A lift's chain turns over a sprocket at the top of a mast, an 80 mm square tube with a 3 mm wall, and this part closes the mast's end and carries the sprocket. Measured from the mast's axis, with x toward the rear, the chain's strands run at x = 0 and -106.5 and are 22 mm wide over the pins. The sprocket, 115.5 mm over its teeth, turns at x = -53.3, 67 mm above the mast's end, and can be set 6 mm lower. Its two bearings stand on four M10 bolts at x = -100.8 and -5.8, y = ±55, and pull down with up to 3 kN. An M8 buffer goes at (-50, -70), M6 screws for cover brackets at x = 66.8 and -182, y = ±50, and a switch bracket's M6 screws at (-133, -74) and (-115, -74). Two lugs, welded under this part, are bolted inside the mast and hold it down. The air is dusty. 200 a year.

Everything here hangs on one level, so a flat plate with tapped holes does the job: S235, 8 mm thick, laser cut to 286 x 184 mm, then tapped, welded to its lugs and only then zinc plated, since zinc under a weld burns off in harmful fumes. No nuts are then needed in places that are hard to reach.

The front bearing bolts set the thickness. They stand 61 mm in front of the mast's wall and take half of the 3 kN. That is 91 N m on a section 156 mm wide beside the chain's opening, 156 x 8² / 6 = 1,664 mm³, so 55 MPa. S235 takes that easily.

Both strands share one opening of 134.5 x 28 mm. Two separate holes would leave a bridge under the sprocket, whose teeth run only 1.5 mm above the plate and dip into it when the bearings are set low. The outline reaches just past the bracket screws, 16 mm in front and 21 mm behind.

CAD program (CadQuery, mm):

```python
"""Head plate."""

import math
import cadquery as cq

THIN = 1
SKIN = 1.2
HEAD_T = 8
COLUMN_X = (-150, 100)
FRONT_X = (-193, -170)
CROWN = 22
NOSE_X = FRONT_X[0] - CROWN
CLEAT_BOLT = (32, 50)
HEAD_X, HEAD_HALF = (-198, 88), 92
BUFFER_AT = (-50, -70)
PITCH = 15.875
TEETH = 21
CHAIN_WAY = 28
PITCH_R = PITCH / 2 / math.sin(math.pi / TEETH)
SHAFT_X = -PITCH_R
PEDESTAL_Y = 55
PEDESTAL_BOLTS = 95
SENSOR_X = -124
SENSOR_Y = -88
SENSOR_SCREWS = [(-9, 14), (9, 14)]


def both(half):
    return -half, half


def slab(size, height, r, at=(0, 0)):
    """A rectangle with round corners, extruded."""
    return cq.Workplane("XY").moveTo(*at).rect(*size).extrude(height).edges("|Z").fillet(r)


CLEAT_X = (COLUMN_X[1] - SKIN, NOSE_X + THIN)
CLEAT_HOLES = [(x, y) for x in (CLEAT_X[0] - CLEAT_BOLT[0], CLEAT_X[1] + CLEAT_BOLT[0]) for y in both(CLEAT_BOLT[1])]
PEDESTAL_HOLES = [(SHAFT_X + x, y) for y in both(PEDESTAL_Y) for x in both(PEDESTAL_BOLTS / 2)]
SENSOR_HOLES = [(SENSOR_X + x, SENSOR_Y + y) for x, y in SENSOR_SCREWS]
HEAD_THREADS = {10: PEDESTAL_HOLES, 8: [BUFFER_AT], 6: CLEAT_HOLES + SENSOR_HOLES}

part = slab((HEAD_X[1] - HEAD_X[0], 2 * HEAD_HALF), HEAD_T, 20, (sum(HEAD_X) / 2, 0))
part = part.cut(slab((2 * PITCH_R + CHAIN_WAY, CHAIN_WAY), HEAD_T, 5, (SHAFT_X, 0)))
for d, places in HEAD_THREADS.items():
    part = part.cut(cq.Workplane("XY").pushPoints(places).circle(d / 2).extrude(HEAD_T))

result = part
```
